In this terminal the screw turns in place and a moving part pulls the wire against a fixed bar. Design the moving part. Datum: where the screw's axis meets the bar's wire face; the screw is in front.

- Bar 2.6 mm wide, 0.8 mm thick. The M2.5 x 0.45 screw bears on its front face; its thread begins 1.2 mm from the tip.
- Wires of 0.2 to 2.5 mm² arrive square to the screw through an opening 2.9 mm wide and 2.5 mm deep, centred 1.4 mm behind the bar. A 2.4 mm round gauge must enter, and no wire may slip behind the moving part.
- Pocket: 4.9 mm across the wire; 2.25 mm each way along it, but 3.4 mm toward the opening behind the bar; 5.7 mm in front. A stop lies 3.6 mm behind, with room to 5.0 mm on the opening's side.
- Tightening torque 0.5 N m, about 1,000 N.
- Indoor air, -40 to 70 °C.
- 2,500,000 a year.

A box round bar and wire closes the 1,000 N within itself. It is folded from 0.8 mm DC01 strip in a progressive die, then tapped, case-hardened and zinc plated.

- Outside it is 4.7 mm wide and 4.2 mm long, to slide in the pocket. Inside it is 3.65 mm high: the bar, a 2.8 mm opening and 0.05 mm of play.
- One thickness would hold under two threads, so two flaps overlap at the front and are tapped together, giving 1.6 mm of metal.
- A 2 mm lug on the inner flap locks in a window of the opposite wall, so the box cannot open. The window leaves 2.1 x 0.8 mm of that wall. With half the load there, 500 / 1.68 = 300 MPa, above what soft DC01 bears. The floor bends harder still: held by walls 3.1 mm apart, with the wire in its middle, it takes about 1,000 x 3.1 / 8 = 390 N mm on 4.2 x 0.8² / 6 = 0.45 mm³, or 870 MPa at its faces. Hence the hardened case.
- A guard hangs 2.5 mm behind the floor on the wire's side and covers the opening when the floor is raised, but for 0.15 mm behind it at full stroke. A guard of 2.1 mm would leave 0.55 mm there, where the finest wire, 0.5 mm thick, could slip past. At its bend the guard is 2 mm wide, to clear the bends of the walls; below, it widens to 3.2 mm, as 2 mm would leave 0.45 mm at each side, and 0.55 mm at one side when the box lies against the pocket's wall. The slots beside the bend, between the floor and the wide part, are less than 0.5 mm high.
- With the floor lowered, the guard reaches 2.8 + 2.5 = 5.3 mm behind the bar. The housing's designer is therefore asked to deepen the pocket's room for it from 5.0 to 5.4 mm. The housing's outer wall is only 0.45 mm thick at the corner of that room, so it must move out by the same 0.4 mm. In the room of 5.0 mm the guard would stop the floor 0.3 mm early, and the 2.4 mm gauge would find only 2.35 mm.
- Two small notches in the floor grip the wire.

The part in CadQuery (millimetres):

```python
"""Cage. A strip folded into a box. The inner flap's lug locks in a window of the other wall, and both flaps are tapped in one pass.
Z is the screw's axis, pointing to the screw; the wire comes from -Y.
The origin lies on the floor's wire face, which is 0 to 2.8 mm behind the bar's as the cage moves."""

import math

import cadquery as cq

SEAM = 0.05
THREAD = 2.5
CAGE_T = 0.8
CAGE_R = 0.4
CAGE_W = 4.7
CAGE_L = 4.2
FLAP_GAP = 0.3
STROKE = 2.8
FLAP_ENDS, LUG_W, LUG_PLAY, WINDOW_ANGLE = (1.5, 2.1), 2, 0.1, 20  # the lug's window runs so many degrees into the bend
GUARD_W, GUARD_L, SERRATION, SERRATION_PITCH = (2, 3.2), 2.5, (0.7, 0.4, 0.2), 1.7  # the guard's widths are at its bend and below it
FLAPS = 2 * CAGE_T + FLAP_GAP
BAR_T = 0.8
CAGE_H = STROKE + BAR_T + SEAM

half, outer_r = CAGE_W / 2, CAGE_R + CAGE_T


def wall(side, top, end):
    """Half the floor, one wall and its flap."""
    bend_x = side * (half - outer_r)
    return (
        cq.Workplane("XZ")
        .moveTo(0, -CAGE_T)
        .lineTo(bend_x, -CAGE_T)
        .tangentArcPoint((side * half, CAGE_R), relative=False)
        .lineTo(side * half, top - outer_r)
        .tangentArcPoint((bend_x, top), relative=False)
        .lineTo(end, top)
        .lineTo(end, top - CAGE_T)
        .lineTo(bend_x, top - CAGE_T)
        .tangentArcPoint((side * (half - CAGE_T), top - outer_r), relative=False)
        .lineTo(side * (half - CAGE_T), CAGE_R)
        .tangentArcPoint((bend_x, 0), relative=False)
        .lineTo(0, 0)
        .close()
        .extrude(CAGE_L / 2, both=True)
    )


bend = (half - outer_r, CAGE_H + FLAPS - outer_r)
sill = (
    bend[0] + 2 * outer_r * math.cos(math.radians(WINDOW_ANGLE)),
    bend[1] + 2 * outer_r * math.sin(math.radians(WINDOW_ANGLE)),
)
window = (
    cq.Workplane("XZ")
    .polyline([(bend[0], CAGE_H - LUG_PLAY), (sill[0], CAGE_H - LUG_PLAY), sill, bend])
    .close()
    .extrude((LUG_W + LUG_PLAY) / 2, both=True)
)

lug = cq.Workplane("XY", origin=(0, 0, CAGE_H)).box(half, LUG_W, CAGE_T, centered=(False, True, False))

# covers the opening behind the raised floor; the housing's room for it must reach 5.4 mm behind the bar
edge = -CAGE_L / 2
guard = (
    cq.Workplane("YZ")
    .moveTo(edge + 1, 0)
    .lineTo(edge, 0)
    .tangentArcPoint((edge - outer_r, -outer_r), relative=False)
    .lineTo(edge - outer_r, -GUARD_L)
    .lineTo(edge - CAGE_R, -GUARD_L)
    .lineTo(edge - CAGE_R, -outer_r)
    .tangentArcPoint((edge, -CAGE_T), relative=False)
    .lineTo(edge + 1, -CAGE_T)
    .close()
    .extrude(GUARD_W[0] / 2, both=True)
    .union(
        cq.Workplane("XY", origin=(0, edge - outer_r, -GUARD_L))
        .box(GUARD_W[1], CAGE_T, GUARD_L - outer_r, centered=(True, False, False))
    )
)

serrations = (
    cq.Workplane("XY")
    .pushPoints([(0, -SERRATION_PITCH / 2), (0, SERRATION_PITCH / 2)])
    .rect(SERRATION[0], SERRATION[1])
    .extrude(-SERRATION[2])
)

thread = (
    cq.Workplane("XY", origin=(0, 0, CAGE_H + FLAPS))
    .circle(THREAD / 2)
    .extrude(-(FLAPS + CAGE_R))
)

result = (
    wall(1, CAGE_H + FLAPS, -FLAP_ENDS[1])
    .cut(window)
    .union(wall(-1, CAGE_H + CAGE_T, FLAP_ENDS[0]))
    .union(lug)
    .union(guard)
    .cut(serrations)
    .cut(thread)
)
```
